This is the hollow axle on which a robot's forearm rolls. Distances count back from the floor of the forearm's recess, which is 120.08 mm across and 17 deep, with eight M8 threads on a 96 mm circle.

- 19–29: lip seal on 80 mm
- 33.25–54.25: taper roller bearing, 55 mm bore, pressed on
- 54.25–122: loose spacer
- 122–143: the second such bearing, which must slide
- 143–183: drive wheel, 50.00 mm bore, shrunk on, with a key 14 wide and 36 long
- 183–193: lock nut M45 × 1.5

A 28 mm drive tube passes through. It needs a seat for a 37 × 7 mm bearing at the rear end, with 0.5 mm of float, and one for a 28 × 40 × 7 seal in front. Reckon with 860 N m of bending at the front bearing and 120 N m of roll torque. The 80 mm seal comes on from behind. 1,500 a year.

On the outside, everything but the forearm comes on from the rear, so the steps go down that way: a 120 mm flange, an 80 mm seal track, 55 for the bearings, 50 for the wheel, and the M45 thread.

42CrMo4 is turned, and its seats, track and pilot are ground. The front bearing seat is 55.03 mm for a press fit, the rest 54.98, so that the rear one slides while the nut sets the stack. A 4 mm cone from 75.5 to 80 mm opens the seal's lip. The wheel's seat is 50.03 mm.

The bore is 32 mm, which clears the drive tube and leaves 3.5 mm under the keyseat. At the front bearing the section has 14,460 mm³, so 860 N m gives 60 MPa. The thread's relief groove lies just ahead of the small bearing's seat, where the wall is 5.4 mm.

The flange is 16 mm thick, with the screw heads sunk 8.5 mm into its back. Bending puts 4 × 860/(8 × 0.096) = 4.5 kN on the worst M8.

The part in OpenSCAD (millimetres):

```openscad
// Journal. z runs forward from its rear end; the floor of the forearm's recess is at z = 194.

$fn = 192;

BREAK = 0.5;
CLEAR = 9;
CAP_HEAD = 13;  // ISO 4762: head
BEARING_SEAT = 55.03;  // ISO 286: m6 for the large roller bearings
HUB_SEAT = 50.03;  // gears are shrunk on these, so that their keys never hammer
SLIDING_SEAT = 54.98;  // ISO 286 g6 and G7, for a ring that floats or is clamped endways
SLIDING_BORE = 37.02;
KEY_DEPTH = 5.5;  // DIN 6885: depth in the shaft
FLOAT = 0.5;  // end play of the drive tube, which grows less with heat than the forearm round it
JOURNAL_CIRCLE = 96;

THREAD = 45;
THREAD_GROOVE = 42.8;
SHOULDER = 80;
FLANGE = 119.97;
FLANGE_REAR = 178;
END = 194;
BORE = 32;
FRONT_BORE = 40;
FRONT_BORE_FLOOR = 186;

SCREWS = 8;
SCREW_SEAT = END - 7.5;

ROLL_KEY_SHAFT = 50;
ROLL_KEY_START = 13.5;
ROLL_KEY_WIDTH = 14;
ROLL_KEY_LENGTH = 36;

eps = 0.01;


// A solid of revolution about z from its half section (radius, z), square edges broken.
module turned() {
    seat_step = (BEARING_SEAT - SLIDING_SEAT) / 2;
    outside = [
        [THREAD / 2 - BREAK, 0],
        [THREAD / 2, BREAK],
        [THREAD / 2, 8.5],
        [THREAD_GROOVE / 2, 8.5],
        [THREAD_GROOVE / 2, 11.5],
        [HUB_SEAT / 2, 11.5],
        [HUB_SEAT / 2, 52],
        [SLIDING_SEAT / 2 - BREAK, 52],
        [SLIDING_SEAT / 2, 52 + BREAK],
        [SLIDING_SEAT / 2, 136],
        [BEARING_SEAT / 2, 136 + seat_step],
        [BEARING_SEAT / 2, 160.75],
        [75.5 / 2, 160.75],
        [SHOULDER / 2, 164.75],
        [SHOULDER / 2, FLANGE_REAR],
        [FLANGE / 2 - BREAK, FLANGE_REAR],
        [FLANGE / 2, FLANGE_REAR + BREAK],
        [FLANGE / 2, END - BREAK],
        [FLANGE / 2 - BREAK, END]
    ];
    inside = [
        [FRONT_BORE / 2 + BREAK, END],
        [FRONT_BORE / 2, END - BREAK],
        [FRONT_BORE / 2, FRONT_BORE_FLOOR],
        [BORE / 2 + BREAK, FRONT_BORE_FLOOR],
        [BORE / 2, FRONT_BORE_FLOOR - BREAK],
        [BORE / 2, 7 + FLOAT + BREAK],
        [BORE / 2 + BREAK, 7 + FLOAT],
        [SLIDING_BORE / 2, 7 + FLOAT],
        [SLIDING_BORE / 2, BREAK],
        [SLIDING_BORE / 2 + BREAK, 0]
    ];
    rotate_extrude()
        polygon(concat(outside, inside));
}


// Clearance holes under counterbores, which are sunk from the rear of the flange.
module screw_seats() {
    for (k = [0 : SCREWS - 1])
        rotate([0, 0, 22.5 + 360 * k / SCREWS])
            translate([JOURNAL_CIRCLE / 2, 0, 0]) {
                translate([0, 0, FLANGE_REAR - eps])
                    cylinder(d = CAP_HEAD + 2, h = SCREW_SEAT - FLANGE_REAR + eps);
                translate([0, 0, SCREW_SEAT - 1])
                    cylinder(d = CLEAR, h = END - SCREW_SEAT + 2);
            }
}


module keyseat() {
    translate([ROLL_KEY_SHAFT / 2 - KEY_DEPTH, 0, ROLL_KEY_START + ROLL_KEY_LENGTH / 2])
        rotate([0, 90, 0])
            linear_extrude(KEY_DEPTH + 1)
                hull()
                    for (way = [-1, 1])
                        translate([way * (ROLL_KEY_LENGTH - ROLL_KEY_WIDTH) / 2, 0])
                            circle(d = ROLL_KEY_WIDTH);
}


difference() {
    turned();
    screw_seats();
    keyseat();
}
```
